- Upright that joins a rail saddle to a sprung probe slide. Two per scanner, in mirror-image holders; 120 a year.
- Datum: x from the guide's middle, z from the steel, column at its lowest. The guide block and the saddle are on the same face.
- Guide block: four M3 screws, 15 × 10 mm apart, about (0, 67.5).
- Saddle: channel 10 mm wide, its floor 2 mm in front of that face, from z = 58 to 98. M5 clamp screw at (21.5, 82). The column must set anywhere from 0 to 25 mm up and stay plumb.
- Slide: moves −5 to +30 mm and needs a stop both ways. It carries 4 mm pins at (−12.5, 89), (11, 89) and (−7, 20).
- Two springs hang from the upper pins, 52 mm hook to hook, up to 11 N each, on 3 mm pins.
- Water splitter: M4 stud at (2, 56).
- Load: 100 N at the steel, any level direction, up to 70 mm in front of that face. Stay above z = 30. Wet.

One plate can be guide mount, spring anchor and both stops, so I mill it from 6061-T6, 5.5 mm thick.

For height it has a tongue 9.92 mm wide, 2 mm high and 36 mm long, with a slot for the M5 screw. At the top setting 19.5 mm still bears in the channel, so it leans by 0.08/19.5 rad at most, a quarter of a degree. The tongue is repeated on the other face, so one piece serves both holders.

The edges are the stops. The top, at z = 82, catches the two upper pins after 5 mm down. Between two legs a notch ends at z = 52, where the lower pin lands after 30 mm up. The legs reach down to z = 33 and hold the spring pins at z = 37, which gives the 52 mm.

A 100 N push along the plate, 73 mm in front of its middle, bends the neck beside the tongue, 30 mm tall: 6 × 100 × 73/(30 × 5.5²) = 48 MPa, far below yield.

CAD program (CadQuery, mm):

```python
"""Column. x from the guide's middle, z from the floor. It has a tongue on each face, so it fits either saddle."""

import cadquery as cq

CLEAR = {2.5: 2.9, 3: 3.4, 4: 4.5, 5: 5.5, 6: 6.6}
LEAD_IN = 0.3
TIGHT = 0.02
STOP_D = 4
PIN_SEAT = 3 - TIGHT
HEIGHT_SCREW_X = 103.5
HEIGHT_SCREW_Z = 82
HEIGHT_RANGE = 25
CHANNEL_W = 10
TENON_H, TENON_PLAY, TENON_R, TENON_PAST = 2, 0.08, 2, 5.5
SLIDE_X = 82
COLUMN_T = 5.5
COLUMN_TOP = 82
COLUMN_FOOT = 33
COLUMN_LEG = 5.8
BLOCK_Z = 67.5
BLOCK_HOLES = (15, 10)
SPRING_X = (-12.5, 11)
SPRING_LOW = 37
LIFT_UP = 30
ROLL_Z = 11
ROLL_STOP_R = 9
COLUMN_NOTCH = ROLL_Z + ROLL_STOP_R + STOP_D / 2 + LIFT_UP
SPLITTER_X = 84
SPLITTER_Z = 56


def outline(*corners):
    """A polygon, as thick as the column; a corner's third number is its radius."""
    body = cq.Workplane("XZ").polyline([c[:2] for c in corners]).close().extrude(COLUMN_T / 2, both=True)
    for x, z, r in (c for c in corners if len(c) == 3):
        body = body.edges(cq.selectors.NearestToPointSelector((x, 0, z))).fillet(r)
    return body


def front(x, z):
    """A workplane on the column's front face."""
    return cq.Workplane("XZ", origin=(x, -COLUMN_T / 2, z))


left, right, r = SPRING_X[0] - COLUMN_LEG / 2, SPRING_X[1] + COLUMN_LEG / 2, 1.6
screw, wide = HEIGHT_SCREW_X - SLIDE_X, CHANNEL_W - TENON_PLAY
low, top = HEIGHT_SCREW_Z - HEIGHT_RANGE - TENON_PAST, HEIGHT_SCREW_Z + TENON_PAST

column = outline(
    (left, COLUMN_FOOT, 2), (left + COLUMN_LEG, COLUMN_FOOT, 2), (left + COLUMN_LEG, COLUMN_NOTCH, r), (right - COLUMN_LEG, COLUMN_NOTCH, r), (right - COLUMN_LEG, COLUMN_FOOT, 2),
    (right, COLUMN_FOOT, 2), (right, low, r), (screw, low), (screw, top - TENON_R), (screw - wide / 2, top - TENON_R), (screw - wide / 2, COLUMN_TOP, r), (left, COLUMN_TOP, 1),
)
column = (
    column.copyWorkplane(front(0, BLOCK_Z))
    .rarray(*BLOCK_HOLES, 2, 2)
    .hole(CLEAR[3])
    .copyWorkplane(front(SPLITTER_X - SLIDE_X, SPLITTER_Z))
    .hole(4)
)

middle = cq.Workplane("XZ", origin=(screw, 0, (low + top) / 2))
tenon = middle.box(wide, top - low, COLUMN_T + 2 * TENON_H).edges("|Y").fillet(TENON_R)
slot = middle.slot2D(HEIGHT_RANGE - 0.3 + 5.3, 5.3, 90).extrude(COLUMN_T, both=True)
column = column.union(tenon).cut(slot)

# Reamed holes with their lead-in.
column = (
    column.copyWorkplane(front(0, SPRING_LOW))
    .pushPoints([(x, 0) for x in SPRING_X])
    .cskHole(PIN_SEAT, PIN_SEAT + 2 * LEAD_IN, 90)
)

result = column
```
